To keep a 50 N pull off the crimps of a leak sensing cable, this piece presses the twisted rope, 4.5 mm thick one way and 5.6 mm the other, into an 8.4 mm round saddle in a clamp shell. Taking the shell's axis as datum, the saddle's floor is 4.2 mm below, the rope must be held to a 3.8 mm gap, and flat seats lie 3 mm above, either side of an 8.4 mm opening, in a window 6.4 mm wide across a collar of 20 mm diameter and 19.2 mm across its flats. Two 2.2 × 12 mm screws with 4.2 mm heads stand 6.6 mm either side, and their tips must stay above the collar's underside, 7.5 mm below the axis there; the polymer creeps, the plastic must be V-0, and 40,000 are needed a year.

Because the rope creeps, the screws must pull against something hard. A bridge therefore lands on the shell's seats, and a tongue below it sets the gap. Both are one PA6-GF30 V-0 moulding with a straight pull.

- **Bridge:** 18.2 mm long and 6.2 mm wide, so it slides in the window with 0.1 mm a side. Its back follows the 20 mm collar.
- **Tongue:** 7.4 mm wide, to enter the 8.4 mm opening. Its hollow has the saddle's 4.2 mm radius and tops out 0.4 mm below the axis, which gives the 3.8 mm gap. Broken edges spare the rope.
- **Head seats:** 5.2 mm above the axis, leaving 2.2 mm of bridge under each head. The 12 mm screws end 6.8 mm below the axis, inside the collar. The seats open to the ends, because closed round ones would reach 8.85 mm out, past the bridge's 8.5 mm at that height, and leave sharp slivers.
- **Pocket:** 5.6 × 2.6 mm from the back, leaving 2.2 mm over the jaw's crown.

The model, in CadQuery:

```python
"""Clamp insert, in its place in the shell.

The shell's axis is z, with z = 0 at the shell's mouth, and up from the axis is +y. The yoke is the shell's collar.
"""

import math
import cadquery as cq

DRAFT = 0.6
SLOPE = math.tan(math.radians(DRAFT))
YOKE_D = 20
YOKE_W = 6.4
YOKE_Z = -25.6
SADDLE_D, WINDOW_Y, SEAT_Y, BRIDGE_L = 8.4, 3, 5.2, 18.2
JAW_GAP, JAW_W, JAW_Y, JAW_EDGE = 3.8, 7.4, -1.5, 0.4  # solid jaws; with the insert seated, the gap is less than the rope's least thickness
POCKET_L, POCKET_W, POCKET_Y = 5.6, 2.6, 1.8  # cores the insert from its back
SCREW_X = 6.6
HEAD_D = 4.2
CLEAR_D = 2.5
PLAY = 0.2


def facing_back(x, y):
    """A workplane at the insert's mid-width which looks along +y."""
    return cq.Workplane(cq.Plane((x, y, YOKE_Z), (1, 0, 0), (0, 1, 0)))


def drafted_block(plane, length, width, height):
    """A block which narrows by the draft over its height."""
    less = 2 * height * SLOPE
    return (
        plane.rect(length, width)
        .workplane(offset=height)
        .rect(length - less, width - less)
        .loft()
    )


def pocket_section(y):
    """The pocket's outline at y; it has its nominal size at the yoke's outside."""
    more = (y - YOKE_D / 2) * SLOPE
    return (
        cq.Sketch()
        .rect(POCKET_L + 2 * more, POCKET_W + 2 * more)
        .vertices()
        .fillet(0.6 + more)
        .moved(cq.Location((0, 0, y)))
    )


def insert_pocket():
    return (
        facing_back(0, 0)
        .placeSketch(pocket_section(POCKET_Y), pocket_section(YOKE_D / 2 + 1))
        .loft()
    )


r, half = SADDLE_D / 2, (YOKE_W - PLAY) / 2

# bridge and tongue
bridge = drafted_block(facing_back(0, WINDOW_Y), BRIDGE_L, 2 * half, YOKE_D / 2)
tongue = drafted_block(
    cq.Workplane("XZ", origin=(0, WINDOW_Y, YOKE_Z)), JAW_W, 2 * half, WINDOW_Y - JAW_Y
)
yoke = cq.Workplane("XY", origin=(0, 0, YOKE_Z)).circle(YOKE_D / 2).extrude(YOKE_W / 2, both=True)

# the jaw is hollowed like the saddle, with broken edges
saddle = (
    cq.Workplane("XZ", origin=(0, JAW_GAP - SADDLE_D, YOKE_Z))
    .polyline([
        (0, -half),
        (r + JAW_EDGE, -half),
        (r, JAW_EDGE - half),
        (r, half - JAW_EDGE),
        (r + JAW_EDGE, half),
        (0, half),
    ])
    .close()
    .revolve(360, (0, 0, 0), (0, 1, 0))
)

insert = bridge.union(tongue).intersect(yoke).cut(saddle).cut(insert_pocket())

# seats for the screws' heads, open to the ends
seat_d = HEAD_D + 0.3
seat_more = YOKE_D / 2 * SLOPE
for x in (-SCREW_X - 3, SCREW_X + 3):
    seat = (
        facing_back(x, SEAT_Y)
        .slot2D(6 + seat_d, seat_d)
        .workplane(offset=YOKE_D / 2)
        .slot2D(6 + seat_d + 2 * seat_more, seat_d + 2 * seat_more)
        .loft()
    )
    insert = insert.cut(seat)

screw_holes = (
    cq.Workplane("XZ", origin=(0, 0, YOKE_Z))
    .pushPoints([(-SCREW_X, 0), (SCREW_X, 0)])
    .circle(CLEAR_D / 2)
    .extrude(YOKE_D, both=True)
)

result = insert.cut(screw_holes)
```
